- Left wall of a belt conveyor, 600 a year, indoors. Datum: mid-length (y) and roller axis (z).
- A cover encloses it: inside 546 × 142 at its rim, centred at z −17. The rim lies 1 mm outside the plate's inner face, and the walls close in by 3° from there.
- The belt runs 4 mm inside it, a pulley 1 mm outside.
- Drive roller housing, y 241: 24 mm spigot, three M4 on a 40 mm circle.
- Idler shaft, 12 mm, y −241: moves 3 outward, 14 inward.
- Cross members: M6 at y 0, ±185, z −4 and 12.
- Seat bar: M5 at y 0, ±55, z −78.5. Pans: M4 at y ±130, ±235, z −75.
- Sensors look across at y ±205, z 43, with 15 × 9 noses that reach 3 mm into the plate; M3, 26 apart.
- Motor shaft, 10 mm, y 136.2: M4 on 64 × 18, slides 3.
- End blocks, outside: M4 at y −265, z −32 and 15; y 265, z −32 and −62.
- Four cables, up to 5 mm thick, cross under the belt at y −141 to −123, z −52 to −42; two of them return at z −17, inside its loop. A 1 mm rubber channel lines their opening. M3 post: y 202, z 0.
- Knock: 200 N inward at z 32.

All interfaces lie in one plane, so this is a flat plate: 4 mm 6061-T6, laser cut, countersunk and tapped in a jig, then anodised. It measures 545 × 141 mm and fits the cover with 0.5 mm all round at the rim, and 0.34 mm at the plate's outer face, 3 mm further in, where the cover's draft has narrowed it.

Moving parts on both faces decide the screws. The end blocks' screws are countersunk from inside, where the belt passes at 4 mm. The roller housing's are countersunk from outside, where the pulley leaves only 1 mm.

Adjustments are slots. The idler's is 12.2 mm wide with 17 mm of travel, and its ends stop the shaft. The motor's shaft and its four screws have slots of 3 mm travel. The roller housing gets a 24.3 mm hole. Cables pass a window of 30 × 66 mm with 10 mm corners.

The knock acts 20 mm above the upper cross-member screws. If only a 50 mm strip of plate resists the 4 N m, the stress is 30 MPa.

The part in CadQuery (millimetres):

```python
"""Left side plate."""

import math
import cadquery as cq

CLEAR = {3: 3.4, 4: 4.5, 5: 5.5, 6: 6.6, 8: 9}  # clearance holes, ISO 273
SEAM = 0.5
WAIST_Z = 546
HEAD_T = 11
HEAD_Z = WAIST_Z - HEAD_T / 2
RING_B = 15
HOUSING_FLANGE_T = 6
RING_Z = HEAD_Z + HEAD_T + HOUSING_FLANGE_T
SPINDLE_FLANGE_T = 7
BELT_GEAR = dict(length=58, shaft=10, out=22, key=(3, 10), ratio=5)
CARRY_Z = 700
BELT_T = 2
ROLLER_D, ROLLER_Y = 60, 241
ROLLER_Z = CARRY_Z - BELT_T - ROLLER_D / 2
RAIL_L = 550
RAIL_H = 146
RAIL_R = 14
RAIL_MID = -17
SENSOR_Y, SENSOR_Z, SENSOR_WINDOW = 205, 43, (16, 10, 2)
RAIL_WALL = 2
PLATE_T = 4
CARRIER_Z = RING_Z + RING_B + SPINDLE_FLANGE_T
CARRIER_T = 4
BAR = (12, 40)
BAR_Y = (-185, 0, 185)
BAR_SCREW_Z = (-4, 12)
CARRIER_SCREW_Y, CARRIER_SCREW_Z = (-55, 0, 55), CARRIER_Z + CARRIER_T + BAR[0] / 2 - ROLLER_Z
PAN_SCREW_Y = (130, 235)
PAN_SCREW_Z = -75
BLOCK_SCREW_Y = 265
TAKE_UP = 17
TAKE_UP_RANGE = (-3, TAKE_UP - 3)  # from the taut belt: outward for a long or worn belt, inward to slip its guides over the rollers
BLOCK_SCREW_Z = (-32, 15)
LUG_SCREW_Z = (-32, -62)
CABLE_WINDOW, CABLE_WINDOW_AT = (30, 66, 10), (-130, -23)
SENSOR_SCREWS = 26
JOURNAL = 12
HOUSE_SPIGOT = (24, 3)
HOUSE_CIRCLE = 40
PULLEY_CENTRES = 104.8
COVER_STOP_AT = (202, 0)
BELT_MOTOR_Y, MOTOR_SLIDE = ROLLER_Y - PULLEY_CENTRES, 3
SLIDE_SCREWS = (64, 18)
SIDES = (1, -1)


def grid(dx, dy, middle=(0, 0)):
    """The corners of a rectangle; two points if one side is 0."""
    return sorted({(middle[0] + i * dx / 2, middle[1] + j * dy / 2) for i in SIDES for j in SIDES})


def polar(r, angles):
    return [(r * math.cos(math.radians(a)), r * math.sin(math.radians(a))) for a in angles]


def around(r, count, start=0.0):
    return polar(r, [start + 360 * k / count for k in range(count)])


def rounded(width, height, radius):
    """A rectangle with rounded corners."""
    return cq.Sketch().rect(width, height).vertices().fillet(radius)


HOUSE_HOLES = around(HOUSE_CIRCLE / 2, 3, 60)
BAR_HOLES = [(y, z) for y in BAR_Y for z in BAR_SCREW_Z]
CARRIER_HOLES = [(y, CARRIER_SCREW_Z) for y in CARRIER_SCREW_Y]
PAN_HOLES = [(s * y, PAN_SCREW_Z) for s in (-1, 1) for y in PAN_SCREW_Y]
SENSOR_HOLES = [(s * SENSOR_Y + way * SENSOR_SCREWS / 2, SENSOR_Z) for s in SIDES for way in SIDES]
BLOCK_HOLES = [(-BLOCK_SCREW_Y, z) for z in BLOCK_SCREW_Z] + [(BLOCK_SCREW_Y, z) for z in LUG_SCREW_Z]
ROLLER_HOLES = [(ROLLER_Y + y, z) for y, z in HOUSE_HOLES]
SLIDE_HOLES = grid(*SLIDE_SCREWS, (BELT_MOTOR_Y, 0))


def side_plate():
    """Its inner face lies on x = 0, with the rollers' axes at z = 0."""
    gap = RAIL_WALL + SEAM
    plate = (
        cq.Workplane("YZ")
        .pushPoints([(0, RAIL_MID)])
        .placeSketch(rounded(RAIL_L - 2 * gap, RAIL_H - 2 * gap, RAIL_R - gap))
        .extrude(PLATE_T)
        .pushPoints([(sum(TAKE_UP_RANGE) / 2 - ROLLER_Y, 0)])
        .slot2D(TAKE_UP + JOURNAL + 0.2, JOURNAL + 0.2)
        .cutBlind(PLATE_T)
        .pushPoints(grid(2 * SENSOR_Y, 0, (0, SENSOR_Z)))
        .placeSketch(rounded(*SENSOR_WINDOW))
        .cutBlind(PLATE_T)
    )
    for d, holes in ((HOUSE_SPIGOT[0] + 0.3, [(ROLLER_Y, 0)]), (CLEAR[6], BAR_HOLES), (CLEAR[5], CARRIER_HOLES), (CLEAR[4], PAN_HOLES), (3, SENSOR_HOLES)):
        plate = plate.pushPoints(holes).circle(d / 2).cutBlind(PLATE_T)
    return (
        plate.copyWorkplane(cq.Workplane("ZY"))
        .pushPoints([(z, y) for y, z in BLOCK_HOLES])
        .cskHole(CLEAR[4], 9, 90)
        .copyWorkplane(cq.Workplane("YZ", origin=(PLATE_T, 0, 0)))
        .pushPoints(ROLLER_HOLES)
        .cskHole(CLEAR[4], 9, 90)
    )


result = (
    side_plate()
    .copyWorkplane(cq.Workplane("YZ"))
    .pushPoints([(BELT_MOTOR_Y, 0)])  # the reducer slides to tension the toothed belt
    .slot2D(MOTOR_SLIDE + BELT_GEAR["shaft"] + 4, BELT_GEAR["shaft"] + 4)
    .cutBlind(PLATE_T)
    .pushPoints([COVER_STOP_AT])
    .circle(3 / 2)
    .cutBlind(PLATE_T)
    .pushPoints(SLIDE_HOLES)
    .slot2D(MOTOR_SLIDE + CLEAR[4], CLEAR[4])
    .cutBlind(PLATE_T)
    .pushPoints([CABLE_WINDOW_AT])
    .placeSketch(rounded(*CABLE_WINDOW))
    .cutBlind(PLATE_T)
)
```
